- Job: backs the 2 mm front wall of a drone station round its drawer opening, closes the opening's unused lower part and carries a flap.
- Datum: middle of the opening; heights from the ground.
- Opening in the wall: x ±302, from 49 to 244 up.
- Wall's fixing points: x ±323 at 45, 146 and 244; x 0 and ±302 at 33.
- The flap, about 1 kg, hangs behind this part from a hinge fixed at x 0 and ±291, 267.4 up. It covers x ±305, from 101 to 252. Three rivets hold it to the hinge at x 0 and ±291, 244.6 up; their heads, 6.7 wide, stand 1.3 forward into this part's thickness.
- The drawer passes through: tray x ±283, from 94 to 241 up; below it two slide rails, centred on x ±226 and 38.5 wide, whose undersides are 80.5 up.
- Room behind the wall: x ±351, from the floor at 26 up to a light bar at 278.5.
- Damp, and within reach of hands. 60 a year.

This is a flat ring, so I cut it by laser from 2 mm 5052, the same metal as the wall it is riveted to. It needs no bends: twelve rivets make it and the wall a 4 mm double layer round the opening.

The window follows what passes. Its sill is 79 mm up, 1.5 mm under the moving rails, and closes the lowest 30 mm of the wall's opening. From there to 97 mm the window is x ±288, 5 mm outside the tray. Above that it widens to the full ±302, so the flap laps the jambs by 3 mm a side. Its top edge is at 250 mm, 2 mm above the heads of the flap's rivets, and behind the wall's own edge, where the drawer can't touch it.

The outline, x ±334 and from 26.5 to 278 mm, leaves metal round every rivet and stops just under the light bar. The edges are broken by 0.3 mm.

CAD program (build123d, mm):

```python
"""Opening frame."""

from build123d import *

UP = (0, 0, 1)
FRONT = (0, -1, 0)
SIDES = (-1, 1)


def at(x, y, z, way=UP, along=None):
    """A place whose z axis points that way."""
    return Plane((x, y, z), x_dir=along, z_dir=way).location


T = 2  # sheet
EDGE_BREAK = 0.3
RIVET_HOLE = 3.3
FLOOR_Z = 26
MOUTH_X = 302
JAMB_X, JAMB_Z = 323, (45, 146, 244)  # rivets of the opening frame
SILL_RIVET_X, SILL_RIVET_Z = (-302, 0, 302), 33
FRAME_X, FRAME_TOP, SILL_Z, SILL_END_X, SILL_END_Z, LINTEL_Z = 334, 278, 79, 288, 97, 250
KNUCKLE = 5.6
HINGE_HOLES = 11.4
FLAP_PIN = (2 * T + KNUCKLE / 2, 256)  # y, z
FLAP_HINGE_X = (-291, 0, 291)
FRAME_RIVETS = [at(s * JAMB_X, 0, z, FRONT) for s in SIDES for z in JAMB_Z] + [at(x, 0, SILL_RIVET_Z, FRONT) for x in SILL_RIVET_X]
LINTEL_RIVETS = [at(x, 0, FLAP_PIN[1] + HINGE_HOLES, FRONT) for x in FLAP_HINGE_X]


def area(x0, x1, y0, y1, r=0.0, mode=Mode.ADD):
    """A rectangle in the open sketch, with corners of radius r."""
    with Locations(((x0 + x1) / 2, (y0 + y1) / 2)):
        RectangleRounded(abs(x1 - x0), abs(y1 - y0), r, mode=mode) if r else Rectangle(abs(x1 - x0), abs(y1 - y0), mode=mode)


def pierce(places, d, depth=9.0, frame=Location()):
    """Holes in the open part, which stands at frame, for the fasteners at these places."""
    with Locations(*[frame.inverse() * p for p in places]):
        Hole(d / 2, depth)


def rounded(points, r):
    """A closed outline with rounded corners."""
    with BuildSketch() as shape:
        Polygon(*points, align=None)
        fillet(shape.vertices(), r)
    return shape.sketch


def cut_edges(sheet, t=T):
    """The rims of a sheet's two sides, without those of round holes and the roots of bend reliefs."""
    def is_cut(face):
        lengths = [edge.length for edge in face.edges()]
        return 2 * face.area < t * sum(lengths) and any(abs(length - t) < 0.01 for length in lengths)

    rims = [edge for face in sheet.faces() if not is_cut(face) for edge in face.edges()]
    bends = [edge for edge in rims if rims.count(edge) > 1]
    return ShapeList(edge for edge in rims if not edge.is_closed and not any(all((edge @ u - bend @ 0).cross(bend % 0).length < 0.01 for u in (0, 1)) for bend in bends))


def break_edges(edges, size):
    """Chamfers these edges of the open part; at size 0 they stay square, as the laser leaves them."""
    if size:
        chamfer(edges, size)


def upright(y):
    """The plane across the box at y: sketches have x and z, and extrude toward the front."""
    return Plane.XZ.offset(-y)


edge = EDGE_BREAK

window = [(MOUTH_X, LINTEL_Z), (MOUTH_X, SILL_END_Z), (SILL_END_X, SILL_END_Z), (SILL_END_X, SILL_Z)]
with BuildPart() as frame:
    with BuildSketch(upright(2 * T)):
        area(-FRAME_X, FRAME_X, FLOOR_Z + 0.5, FRAME_TOP, r=4)
        add(rounded([(-x, z) for x, z in window] + window[::-1], 2), mode=Mode.SUBTRACT)
    extrude(amount=T)
    pierce(FRAME_RIVETS + LINTEL_RIVETS, RIVET_HOLE)
    break_edges(cut_edges(frame.part), edge)

result = frame.part
```
